- Holds down the small gear motor that turns a toy robot's head, inside the torso.
- Datum: the centre of the motor's gearbox, which is 12 mm wide (x), 10 mm deep (y, to the rear) and 9 mm tall (z, along the shaft).
- The gearbox rests on a bed at y = 5.
- Two bosses, 4.6 mm across, stand at x = ±10.8, z = 0, with their tips at y = 4.05. Each has a pilot hole for a 2.2 mm thread-forming screw, driven from the front.
- A flat cable crosses in front; stay behind y = −8.
- Load: a slipping clutch limits the torque about the shaft to 40 mN·m, either way.
- The motor must not rattle, and must come out for service.
- One per robot, 60,000 a year.

A torque of 40 mN·m across a 12 mm gearbox is a couple of only 3.3 N, so stiffness and a tight grip matter more than strength. A moulded ABS bridge over the gearbox is enough, with a springy pad in it.

The feet end at y = 4, which leaves 0.05 mm to the bosses, and tightening the screws closes that gap. A channel that touched the gearbox's front at y = −5 would then press the gearbox on its bed, but only at these exact sizes. The channel and the gearbox can each be 0.1 mm out, and then the gearbox would be up to 0.15 mm loose and rattle.

So the channel's floor lies at y = −6.2, and a pad of firm cellular rubber, 11.6 × 9 mm and 1.6 mm thick, goes between the floor and the gearbox. The gearbox is open in front, between two end plates 1.5 and 1 mm thick. A bare pad would bear only on their edges, and swell between them onto a gear that lies 0.3 mm behind. A steel sheet of the pad's size, 0.3 mm thick, is therefore bonded to the pad and spans both plates. The pad's other face sticks to the floor, so that both come out with the strap. With the feet screwed down the pad has 0.85 mm of room, or 0.65 to 1.05 mm with those errors. Even a pad that is 0.2 mm too thin is then squeezed by 0.35 mm, a quarter of its thickness. It must press with at least 7 N, or the clutch's 40 mN·m rocks the gearbox over the edge of its bed, 6 mm from the middle. Over the pad's 104 mm² that is 0.067 MPa. A grade that gives at least 0.12 MPa when squeezed by a quarter presses with 12.5 N when new, and can lose a third of that with age, which leaves 8.3 N.

The channel is 12.2 mm wide at its floor and opens by 3° a side toward the feet. It slips over the gearbox easily and leaves the mould in one pull. The floor is 1.6 mm thick and its front lies at y = −7.8, clear of the cable. The strap is 9.6 mm tall, so it covers the whole gearbox. The feet are 1.6 mm thick and have 2.4 mm holes for the screws.

The part in FreeCAD (millimetres):

```python
"""Motor strap. Clamps the neck motor's gearbox on its bed.."""

import math
import FreeCAD as App
import Part
from FreeCAD import Vector

THIN = 1.6
DRAFT = 1
SHUT_OFF = 3
CLEAR = 2.4
STRAP_X = 10.8
STRAP_Y = 4
PAD_ROOM = 1.2  # in front of the gearbox, for a cellular rubber pad of 1.6, squeezed, and its steel sheet of 0.3
N20_W = 12
N20_H = 10
N20_GEARS = 9
SIDES = (1, -1)


def lean(start, end, draft):
    return abs(end - start) * math.tan(math.radians(draft))


def pad(x, z, start, end, grow):
    """A block from start up to end along y, with half sizes x and z at start, that grow towards end."""
    return Part.makeWedge(-x, start, -z, -z - grow, -x - grow,
                          x, end, z, z + grow, x + grow)


def strap_channel():
    start, end = -N20_H / 2 - PAD_ROOM, STRAP_Y + 1
    return pad(N20_W / 2 + 0.1, 8, start, end, lean(start, end, SHUT_OFF))


front, half, z = -N20_H / 2 - PAD_ROOM, N20_W / 2 + 0.1, N20_GEARS / 2 + 0.3

taper = lean(STRAP_Y - THIN, front - THIN, DRAFT)
bridge = pad(half + 1.7 - taper, z - taper, front - THIN, STRAP_Y - THIN, taper)

flange = Part.makeBox(2 * (STRAP_X + 3), THIN, 2 * z, Vector(-STRAP_X - 3, STRAP_Y - THIN, -z))
corners = [e for e in flange.Edges if abs(e.BoundBox.YLength - THIN) < 0.01]
flange = flange.makeFillet(2, corners)

strap = bridge.fuse(flange).removeSplitter()
strap = strap.cut(strap_channel())
for s in SIDES:
    strap = strap.cut(Part.makeCylinder(CLEAR / 2, STRAP_Y, Vector(s * STRAP_X, 0, 0), Vector(0, 1, 0)))

result = strap.removeSplitter()
Part.show(result)
```
